A home robot backs onto a dock whose sprung contacts press on level metal strips in the robot's rear wall. Design the strip.

- The wall is 3 mm thick, with a round-ended opening of 66.8 x 11.8 mm.
- Behind the wall lies a 4 mm plastic carrier with two 3.4 mm holes, 44 mm apart, on the opening's long axis. The strip rests on it, held by M3 x 8 screws from behind.
- The contact face must stand 3 to 6 mm proud of the wall.
- Charging current is up to 5 A. The lead is joined behind the carrier, at one of the screws.
- The dock's contacts arrive several times a day, not always square. People touch and wipe the strip.
- 240 strips a year.

Five amps and daily wiping call for a solid conductor with a hard skin. I mill the strip from free-cutting brass and plate it with nickel, which keeps the face bright and resists wear.

It measures 66 x 11 mm with round ends, 0.4 mm clear of the opening all round. At 7.5 mm thick it fills the 3 mm wall and stands 4.5 mm proud.

The front edge is rounded to 2 mm. A contact that arrives askew slides up onto the face, and fingers and cloths don't catch.

Two M3 holes, 44 mm apart, are tapped 5 mm deep from behind. An M3 x 8 screw reaches 4 mm into them, and 2.5 mm of brass stays closed in front, so the contact face is unbroken. The screw that holds the strip also carries the current to the lead. Its head presses the lead's ring terminal against the plastic carrier. Plastic creeps, so with the screw alone the joint would slacken and heat up at 5 A. I therefore put a split spring washer between head and terminal. Pressed flat it is 0.8 mm thick, and it can open by as much again, far more than 4 mm of plastic gives way, so the terminal stays pressed. With 0.8 mm each for terminal and washer, this screw reaches 2.4 mm into the brass, which is still ample for the few hundred newtons that the plastic can bear.

CAD program (FreeCAD, mm):

```python
"""Charging strip."""

import FreeCAD as App
import Part
from FreeCAD import Vector


def pair(x, y):
    return [(x, y), (-x, y)]


STRIP_L = 66
STRIP_H = 11
STRIP_T = 7.5
STRIP_EDGE = 2
STRIP_PITCH, STRIP_THREAD = 44, 5  # the lead's screw has a spring washer and the terminal under its head


def slot(length, height):
    r = height / 2
    x = length / 2 - r
    return Part.Face(Part.Wire([
        Part.LineSegment(Vector(-x, -r, 0), Vector(x, -r, 0)).toShape(),
        Part.Arc(Vector(x, -r, 0), Vector(x + r, 0, 0), Vector(x, r, 0)).toShape(),
        Part.LineSegment(Vector(x, r, 0), Vector(-x, r, 0)).toShape(),
        Part.Arc(Vector(-x, r, 0), Vector(-x - r, 0, 0), Vector(-x, -r, 0)).toShape(),
    ]))


def holes(points, d, depth):
    return [Part.makeCylinder(d / 2, depth, Vector(x, y, 0)) for x, y in points]


strip = slot(STRIP_L, STRIP_H).extrude(Vector(0, 0, STRIP_T))
top_edges = [e for e in strip.Edges if e.CenterOfMass.z > STRIP_T - 0.01]
strip = strip.makeFillet(STRIP_EDGE, top_edges)
strip = strip.cut(holes(pair(STRIP_PITCH / 2, 0), 3, STRIP_THREAD))

result = strip
Part.show(result)
```
